The rear of a 340 g drone stands on two short feet, one under each rear motor.

1. The motor pod's underside is 11.5 mm above the ground: a flat rim 1.2 mm wide and, level with it, two screw bosses. Between them the pod is open to the motor's screws, and the foot must close it. The pod is 21 mm across there, and an arm, 10.6 mm wide at its underside, joins it on one side; the foot should continue both outlines down from there, to 14.8 mm from the motor's axis along the arm.
2. The pod has two pilot holes for 1.7 x 6 mm thread-forming screws, 7.4 mm from the motor's axis, one toward the arm and one away from it. The screw heads are 3.2 mm across, and a driver must reach them from below.
3. A hard landing puts 10 N on one foot.
4. It should stand steadily on rough ground and add little mass.
5. 100,000 are needed a year.

Low mass rules out a solid block 11.5 mm high, which would also sink and cool slowly in the mould. The foot is an ABS cup turned upside down: a 1.2 mm top plate against the pod, which it closes, and a skirt about 1.5 mm thick that follows the pod and the start of the arm.

The skirt is cut away up to 7.3 mm under the arm and opposite it. What reaches the ground is a toe at each side of the arm's line, 6 mm wide and some 20 mm apart, so the foot bridges small stones instead of rocking on a full rim. The toes widen upward, where bending is greatest.

Both screws pass through 2.0 mm holes in the top plate. Their heads bear inside the cup, with 3.8 mm of free width below them for head and driver. With the 1.2 mm plate under the head, 4.8 mm of the screw enters the pod. Its point takes up the last 1.4 mm, so 3.4 mm of full thread holds, twice the screw's diameter.

CAD program (build123d, mm):

```python
"""Foot. Stands on z = 0 under the motor's axis, on a toe at each side."""

import math
from build123d import *

WALL = 1.2  # shells
DRAFT = 0.7
CLEAR = 2.0
WELL = 3.8
ARM_W = 11
REAR_HINGE = (-42.5, 28, 21)
REAR_ARM = 89.5
REAR_POD_LOW = -9.5
POD_D = 21
GUSSET_TO = 76
CAP_SCREW = 7.4  # the foot's screws from the motor's axis
FOOT_HEEL, FOOT_W = 7.3, 6


def tan(degrees):
    return math.tan(math.radians(degrees))


def corners(points):
    """For each corner of an outline: its point, its radius and the two ways along its sides."""
    flat = [Vector(p[0], p[1]) for p in points]
    return [(p, q[2] if len(q) > 2 else 0, (flat[k - 1] - p).normalized(), (flat[(k + 1) % len(flat)] - p).normalized()) for k, (p, q) in enumerate(zip(flat, points))]


def outline(points):
    """A face on z = 0 from corners (x, y) or (x, y, radius)."""
    arcs = []
    for p, r, back, on in corners(points):
        half = math.radians(back.get_angle(on)) / 2
        arcs.append((p + back * (r / math.tan(half)), p + (back + on).normalized() * (r / math.sin(half) - r), p + on * (r / math.tan(half))) if r else (p, None, p))
    edges = []
    for (a, mid, b), after in zip(arcs, [*arcs[1:], arcs[0]]):
        edges += [Edge.make_three_point_arc(a, mid, b)] if mid else []
        edges += [Edge.make_line(b, after[0])] if (after[0] - b).length > 1e-6 else []
    return Face(Wire(edges))


def oblong(x0, x1, y0, y1, r=0):
    return [(x0, y0, r), (x1, y0, r), (x1, y1, r), (x0, y1, r)]


def drafted(shape, z0, z1, angle=DRAFT):
    """An outline or face, true at z0, drawn to z1 and narrowing by the angle."""
    face = shape if isinstance(shape, Face) else outline(shape)
    solid = Solid.extrude(face.moved(Pos(0, 0, z0)), (0, 0, z1 - z0))
    sides = [f for f in solid.faces() if abs(f.normal_at().Z) < 0.5]
    return solid.draft(sides, Plane((0, 0, z0), z_dir=(0, 0, z1 - z0)), angle) if angle else solid


def post(x, y, d, z0, z1, angle=DRAFT):
    """A round boss or core, d across at z0 and narrowing toward z1."""
    at, high = Plane((x, y, z0), x_dir=(1, 0, 0), z_dir=(0, 0, z1 - z0)), abs(z1 - z0)
    return Solid.make_cone(d / 2, d / 2 - high * tan(angle), high, at) if angle else Solid.make_cylinder(d / 2, high, at)


def bore(x, y, d, z0, z1):
    return post(x, y, d, z0, z1, 0)


def crosswise(solid):
    """A solid that was drawn on x and z, along y."""
    return solid.rotate(Axis.X, -90).mirror(Plane.XY)


def across(points, y0, y1, angle=0):
    return crosswise(drafted(points, y0, y1, angle))


def cap_screws(front):
    return [(0, CAP_SCREW), (0, -CAP_SCREW)] if front else [(CAP_SCREW, 0), (-CAP_SCREW, 0)]


def foot_plan(under=0):
    tail = outline(oblong(GUSSET_TO - 1.3 - REAR_ARM + under, 0, -ARM_W / 2 + 0.2 + under, ARM_W / 2 - 0.2 - under))
    return (Face(Wire.make_circle(POD_D / 2 - 0.08 - under)) + tail).face()


top = REAR_HINGE[2] + REAR_POD_LOW
with BuildPart() as foot:
    add(drafted(foot_plan(), top, 0))
    add(drafted(foot_plan(1.6), top - WALL, -1, -DRAFT), mode=Mode.SUBTRACT)
    add([across([(side * FOOT_W / 2, -0.1), (side * (FOOT_W / 2 + 0.6), 3.5), (side * 7, FOOT_HEEL), (side * 20, FOOT_HEEL), (side * 20, -0.1)], -20, 20) for side in (1, -1)], mode=Mode.SUBTRACT)
    add([bore(x, y, WELL, top - WALL, 0) for x, y in cap_screws(False)], mode=Mode.SUBTRACT)
    add([bore(x, y, CLEAR, top - 2, top + 1) for x, y in cap_screws(False)], mode=Mode.SUBTRACT)

result = foot.part
```
